The skid of a drone's landing leg is held by a slit clamp that must be opened and closed by hand, and this part is the nut that the fingers turn, on an M3 screw that stands 10 mm out of the clamp's flat ear. The round socket beside it, 31 mm across, has its axis 19.5 mm from the screw's and rises 10.5 mm above the ear's face; the nut must be free to turn all the way round, and should give about 1 kN of clamping for 30 N at the fingertip. It is used on wet grass and in dust, 500 a year.

At 500 a year this is a small milling job: 6061-T6, cut hub upward, then turned over to face the paddle.

For 1 kN on an M3 thread I need about 0.6 N m. A paddle that reaches 27 mm from the screw gives some 0.7 N m with the finger near 24 mm and 30 N on it. It is 12 mm wide and 3 mm thick with round ends. Its edges are chamfered by 0.5 mm all round, above and below: round ends alone would leave them sharp along the sides, where the finger pushes with 30 N.

A paddle of that reach sweeps over the socket, whose side begins 4 mm from the screw's axis. So the hub is tall: 14.5 mm, with the paddle at its top. The paddle's underside runs 11.5 mm above the ear and clears the socket by 1 mm, and the nut turns all the way round. The hub is 7 mm across and threaded right through, so the screw engages over its full 10 mm.

The part in build123d (millimetres):

```python
"""Tee lever. A lever nut on the tee's clamp screw; the hub is tall so that the paddle passes the socket."""

from math import radians, tan
from typing import NamedTuple
from build123d import *

CHAMFER = 0.5
PITCH = {2: 0.4, 2.5: 0.45, 3: 0.5, 4: 0.7, 12: 1}
DOWEL_FLOAT = 0.3
LEVER_HUB, LEVER_LENGTH = 14.5, 27


class Bore(NamedTuple):
    """A hole from "at" along a direction. kind: drill, ream, tap, or slot (drilled, then milled out both ways along "long"). Blind ones end in the drill's point."""
    at: tuple
    along: tuple
    d: float
    depth: float
    kind: str = "drill"
    blind: bool = False
    long: tuple = None

    @property
    def core(self):
        return self.d - PITCH[self.d] if self.kind == "tap" else round(self.d - 0.2, 1) if self.kind in ("ream", "slot") else self.d

    @property
    def drilled(self):
        return self.depth + self.blind * (3 * PITCH[self.d] if self.kind == "tap" else 0.5 if self.kind in ("ream", "slot") else 0)


UP = (0, 0, 1)
DOWN = (0, 0, -1)
EAST = (1, 0, 0)
LOW = (Align.CENTER, Align.CENTER, Align.MIN)
POINT = tan(radians(31))


def drill(bores):
    for b in bores:
        with Locations(Plane(b.at, z_dir=b.along)):
            Cylinder((b.core if b.kind == "slot" else b.d) / 2, b.depth, align=LOW, mode=Mode.SUBTRACT)
            if b.blind:
                Cylinder(b.core / 2, b.drilled, align=LOW, mode=Mode.SUBTRACT)
                with Locations((0, 0, b.drilled)):
                    Cone(b.core / 2, 0, b.core / 2 * POINT, align=LOW, mode=Mode.SUBTRACT)
        if b.kind == "slot":
            with BuildSketch(Plane(b.at, x_dir=b.long, z_dir=b.along)) as slot:
                SlotCenterToCenter(2 * DOWEL_FLOAT, b.d)
            extrude(slot.sketch, b.depth, mode=Mode.SUBTRACT)


def discs(points, d, z, mode=Mode.ADD, taper=0):
    """Round bosses or holes from z[0] to z[1]; with taper they narrow on the way."""
    high = abs(z[1] - z[0])
    with Locations(*[Plane((x, y, z[0]), x_dir=EAST, z_dir=UP if z[1] > z[0] else DOWN) for x, y in points]):
        if taper:
            Cone(d / 2, d / 2 - high * tan(radians(taper)), high, align=LOW, mode=mode)
        else:
            Cylinder(d / 2, high, align=LOW, mode=mode)


CENTRE = [(0, 0)]
LEVER_BORES = [Bore((0, 0, LEVER_HUB), DOWN, 3, LEVER_HUB, "tap")]

with BuildPart() as lever:
    with BuildSketch(Plane.XY.offset(LEVER_HUB)):
        with Locations((LEVER_LENGTH / 2 - 3, 0)):
            SlotCenterToCenter(LEVER_LENGTH - 6, 12)
    extrude(amount=-3)
    chamfer([e for k in (0, -1) for e in lever.edges().group_by(Axis.Z)[k]], CHAMFER)  # the paddle's edges, below and above, for the finger
    discs(CENTRE, 7, (0, LEVER_HUB))
    drill(LEVER_BORES)

result = lever.part
```
